An optical read head has to be held inside a hollow column, 1 mm from a moving glass scale. Design its holder. Datum: the column's right inner wall, on the vertical line of its two fixing holes, level with the head's middle.

The holes are 3.4 mm, 26.5 below and 18.5 above, and take screws with a 2.3 mm shank and M3 thread from outside. The head is 8 wide, 13 deep and 20 high. Its side lies 9.5 mm from the wall and its back 7 mm in front of the line. Its two M2 screws are 12 apart, 3 mm in from its back. A plug 2.9 wide sits in the middle of that back.

The column's front wall is 12.5 in front of the line, and a limit switch 7.5 behind it. The gap must be adjustable by 0.5 mm either way, with the head kept square. No load but its cable. 120 a year.

The gap is set by sliding the whole holder. The thin screw shanks leave (3.4 − 2.3) / 2 = 0.55 mm either way in the wall's holes, so the holder itself needs only plain M3 threads.

It is milled from 6061-T6, 9.5 mm thick, which puts the head at its distance from the wall with no shims. The long arm, 9 x 55 mm, spans both screws and lies flat on the wall. A stem 18 mm high reaches forward beside the head and stops 0.6 mm short of the front wall, just more than the adjustment.

Two M2 screws can't square the head by themselves, so its back lies against a shoulder. This is 1.5 mm high and stays clear of the plug, which starts 2.55 mm from the head's side. The shoulder squares the head only to the holder, which can itself tilt in the wall's holes by 2 × 0.55 = 1.1 mm over the 45 mm between its screws, or 1.4°. So a flat 1 mm plastic shim is put between head and scale, and the holder is pushed forward onto it while its screws are tightened. Seat, shoulder, outline and threads are cut in one holding, and the piece is then faced to thickness.

CAD program (CadQuery, mm):

```python
"""Encoder bracket. The read head is screwed on against the shoulder. Its gap is set by sliding the bracket on the two necked screws, 0.55 either way."""

import cadquery as cq

SIDES = (-1, 1)
PITCH = {2: 0.4, 3: 0.5, 4: 0.7, 5: 0.8, 6: 1}
RUN_OUT = 3  # pitches of core hole under a blind thread
COLUMN_D = 58
FACE_Y = -COLUMN_D / 2
CAVITY_X = 30
WALL_Y = -15
SPINE_T = 5.5
ENCODER_HOLE_Y = -2.5
ENCODER_HOLE_ZS = (25.5, 70.5)
SCALE_X = 16.5
HEAD_W = 8
HEAD_D = 13
HEAD_Z = 52
HEAD_GAP = 1
HEAD_HOLES = 12
HEAD_TAP = 5
HEAD_HOLE_IN = 3
HEAD_STOP_H = 1.5  # shoulder on the bracket for the head's back
ARM_W = 9
ARM_END = 5
STEM_L = 18
STEM_GAP = 0.6
ARM_R = 3.5
HEAD_Y = FACE_Y + SPINE_T + HEAD_GAP
ARM_T = CAVITY_X - SCALE_X - HEAD_W / 2

STEM_Y = WALL_Y + STEM_GAP - ENCODER_HOLE_Y
ARM_ZS = (ENCODER_HOLE_ZS[0] - ARM_END - HEAD_Z, ENCODER_HOLE_ZS[1] + ARM_END - HEAD_Z)
ARM_OUTLINE = [(-ARM_W / 2, ARM_ZS[0]), (ARM_W / 2, ARM_ZS[0]), (ARM_W / 2, ARM_ZS[1]), (-ARM_W / 2, ARM_ZS[1]),
               (-ARM_W / 2, STEM_L / 2), (STEM_Y, STEM_L / 2), (STEM_Y, -STEM_L / 2), (-ARM_W / 2, -STEM_L / 2)]
HEAD_STOP_Y = HEAD_Y + HEAD_D - ENCODER_HOLE_Y
ARM_TAPS = [(z - HEAD_Z, 0) for z in ENCODER_HOLE_ZS]
HEAD_TAPS = [(s * HEAD_HOLES / 2, HEAD_STOP_Y - HEAD_HOLE_IN) for s in SIDES]

# Left face of the arm, with u = z and v = y; it extrudes to the left.
left_face = cq.Workplane("ZY", origin=(-ARM_T, 0, 0))

bracket = (
    cq.Workplane("YZ")
    .polyline(ARM_OUTLINE)
    .close()
    .extrude(-ARM_T)
    .edges("|X exc (<Y or >Y or <Z or >Z)")
    .fillet(ARM_R)
    .edges("|X and (<Y or >Y or <Z or >Z)")
    .fillet(1)
)

result = (
    bracket.copyWorkplane(left_face)
    .moveTo(0, (HEAD_STOP_Y - ARM_W / 2) / 2)
    .rect(STEM_L, -ARM_W / 2 - HEAD_STOP_Y)
    .extrude(HEAD_STOP_H)
    .copyWorkplane(left_face)
    .pushPoints(ARM_TAPS)
    .hole(3, ARM_T)
    .copyWorkplane(left_face)
    .pushPoints(HEAD_TAPS)
    .hole(2, HEAD_TAP)
    .copyWorkplane(left_face)
    .pushPoints(HEAD_TAPS)
    .hole(2 - PITCH[2], HEAD_TAP + RUN_OUT * PITCH[2])
)
```
